This conductor collects the positive current of three rectifier packs in a motor drive and leads it to a choke.

Datum: the middle pack's screw, with z = 0 on the contact faces, which are all level.

- Packs: copper sleeves 12 mm across at x = -25, 0 and 25, y = 0, each with an M5 screw. Head and washer together are 4.9 mm high.
- Choke: a flat lead at x = -30, y = 105, with an M6 thread and a washer 14 mm across.
- The link current is 100 A. The packs conduct in turn, each for a third of the time.
- An earthed post, 8.2 mm across, passes through this level at x = -46, y = 46.
- An earthed steel tray covers the packs at z = 13.7.
- Live metal, screw heads included, keeps 5.5 mm from earth.
- Packs and choke are mounted separately, so their positions vary a little.
- The air reaches an estimated 70 °C. Make 4,000 a year.

All four contacts are level, so a flat L of copper joins them, cut by laser and tinned without a fold.

**Thickness.** At 3 mm, the screw heads stay 13.7 - 3 - 4.9 = 5.8 mm below the tray. At 4 mm they would have 4.8, which is too little.

**Current.** The leg is 15 mm wide: 100 A / 45 mm² = 2.2 A/mm². The strip over the packs is 13 mm wide. At its middle hole 21.6 mm² remain, and the pack furthest from the leg feeds past it for a third of the time: 100 x √(1/3) = 58 A, or 2.7 A/mm² over a few millimetres.

**The leg's place.** Centred on the choke's screw, it would pass the earthed post at 4.4 mm. I set it 4.5 mm inward, which gives 8.9. Past the post its end widens outward to 19.5 mm; without that, the choke's hole would break through the edge.

Holes are 5.8 mm for M5 and 7 mm for M6, to take up differences in position.

The model, in CadQuery:

```python
"""Rectifier plus bar."""

import cadquery as cq

CLEAR = {3: 3.4, 4: 4.5, 5: 5.5, 6: 6.6}  # clearance holes
MAINS_X = -84
POLE_PITCH = 25
PACK_Y = 345
CHOKE_AT = (MAINS_X, 547)
LEG = 30
BAR_W, BAR_T = 15, 3
START_LEAD_Y = -97
CHOKE_INLETS = [(CHOKE_AT[0] + s * LEG, CHOKE_AT[1] + START_LEAD_Y) for s in (-1, 1)]
COMB_W = 13
TRAY_POST_ROOM = 4.5


def rectifier_bar_plan(side, reach, aside):
    """A comb across the three packs, with a leg to the choke on one side. A negative aside sets the leg inward, clear of the earthed post."""
    near, far, neck = LEG - BAR_W / 2 + aside, LEG + BAR_W / 2 + aside, reach - 9
    outer = [(far, neck + aside), (far - aside, neck), (far - aside, reach + 9)] if aside < 0 else [(far, reach + 9)]
    inner = [(near - aside, reach + 9), (near - aside, neck), (near, neck - aside)] if aside > 0 else [(near, reach + 9)]
    corners = [(-POLE_PITCH - 8, -COMB_W / 2), (far, -COMB_W / 2), *outer, *inner, (near, COMB_W / 2), (-POLE_PITCH - 8, COMB_W / 2)]
    return [(side * x, y) for x, y in corners]


side, reach = -1, CHOKE_INLETS[0][1] - PACK_Y

bar = (
    cq.Workplane("XY")
    .polyline(rectifier_bar_plan(side, reach, -TRAY_POST_ROOM))
    .close()
    .extrude(BAR_T)
    .edges("|Z")
    .fillet(2)
)
pole_holes = (
    cq.Workplane("XY")
    .pushPoints([(k * POLE_PITCH, 0) for k in (-1, 0, 1)])
    .circle((CLEAR[5] + 0.3) / 2)
    .extrude(BAR_T)
)
choke_hole = (
    cq.Workplane("XY")
    .center(side * LEG, reach)
    .circle((CLEAR[6] + 0.4) / 2)
    .extrude(BAR_T)
)

result = bar.cut(pole_holes).cut(choke_hole)
```
